A robot's forearm turns on a hollow shaft that leaves the elbow through a ball bearing. Something must close the bearing's room in front, keep the grease in and keep coolant out.

Datum: the seat in front of the bearing; forward is outward.

1. Bearing bore: 100 mm diameter. The bearing's outer ring starts 6 mm behind the seat and must stay free to slide.
2. Shaft: 80 mm diameter, turning at up to 64 rpm both ways. An 80 x 95 x 7 mm lip seal suits it.
3. Seat: in a recess 128 mm wide, with six M4 threads on a 115 mm circle.
4. A flange on the shaft turns 15 mm in front of the seat. It has 8 mm holes that can be lined up with the threads. It is one piece with the shaft, and the forearm, bolted to its front, covers the holes.
5. 300 a year; the seal is changed in service.

What is asked for is a carrier for the seal that leaves the bearing alone. A ring turned from C45 does it, because every working face is round and can be cut true to one axis. Steel also keeps the seal's press fit over repeated changes, and blackening is enough protection behind the shaft's flange.

A spigot 2.5 mm long and 99.97 mm in diameter centres the ring in the bearing bore. It stops 3.5 mm short of the outer ring, which can still slide.

The seal goes in from the front, into a bore of 95 mm that is 7 mm deep, against a lip of 90 mm. The lip clears the shaft by 5 mm. The seal is fitted on the bench, as only 6 mm stay free between the ring and the shaft's flange. To change it, the forearm is taken off and the shaft is drawn out together with the ring and the bearing. The ring then comes off the shaft's rear end, after the bearing.

The ring is 126 mm outside and 9 mm thick. With 4 mm screw heads on top it stands 13 mm high, 2 mm below the turning flange. Six 4.5 mm holes match the threads, and a hex key reaches the screws through the flange once the forearm is off.

Bare metal on the seat would let coolant creep in past the spigot, which is 0.03 mm smaller than its bore. So each time the ring is fitted, a thin film of non-hardening liquid gasket goes on its rear face, all round inside the circle of screws. It is kept off the spigot, so that none reaches the bearing's outer ring. As it stays soft, the ring still comes out with the shaft when the seal is changed; both faces are then wiped clean for a new film.

The model, in FreeCAD:

```python
"""Bearing retainer."""

import math
import FreeCAD as App
import Part
from FreeCAD import Vector

LEAD = 0.5
CLEARANCE = {3: 3.4, 4: 4.5, 5: 5.5, 6: 6.6, 8: 9, 10: 11, 14: 15.5, 16: 18}


def polar(r, angle):
    return r * math.cos(math.radians(angle)), r * math.sin(math.radians(angle))


def circle_of(count, d, start=0):
    return [polar(d / 2, start + k * 360 / count) for k in range(count)]


def spin(profile):
    """Revolves (diameter, height) corners about the z axis."""
    points = [Vector(d / 2, 0, z) for d, z in profile]
    face = Part.Face(Part.makePolygon(points + points[:1]))
    return face.revolve(Vector(0, 0, 0), Vector(0, 0, 1), 360)


def chamfered(*profile):
    """A turned profile of (diameter, height) corners; a third number is the corner's chamfer."""
    out = []
    for before, here, after in zip(profile[-1:] + profile[:-1], profile, profile[1:] + profile[:1]):
        if len(here) == 2:
            out.append(here)
            continue
        for other in (before, after):
            share = here[2] / math.hypot((other[0] - here[0]) / 2, other[1] - here[1])
            out.append((here[0] + (other[0] - here[0]) * share, here[1] + (other[1] - here[1]) * share))
    return out


PLAY = 0.03
SEAL_WIDTH = 7
B6914 = (70, 100, 16)
RETAINER = 126
RETAINER_THICK = 9
RETAINER_SPIGOT = 2.5
RETAINER_SPOTS = circle_of(6, 115, 30)
J4_SEAL = (80, 95)
# The rear face, z = 0, is fitted with a film of non-hardening liquid gasket inside the screws; it isn't drawn
RETAINER_PROFILE = chamfered((90, -RETAINER_SPIGOT), (B6914[1] - PLAY, -RETAINER_SPIGOT, LEAD), (B6914[1] - PLAY, 0), (RETAINER, 0, LEAD), (RETAINER, RETAINER_THICK, LEAD),
                             (J4_SEAL[1], RETAINER_THICK, LEAD), (J4_SEAL[1], RETAINER_THICK - SEAL_WIDTH), (90, RETAINER_THICK - SEAL_WIDTH))
RETAINER_SCREW_HOLES = [Part.makeCylinder(CLEARANCE[4] / 2, RETAINER_THICK + 2, Vector(x, y, -1)) for x, y in RETAINER_SPOTS]

retainer = spin(RETAINER_PROFILE)
retainer = retainer.cut(RETAINER_SCREW_HOLES)

result = retainer
Part.show(result)
```
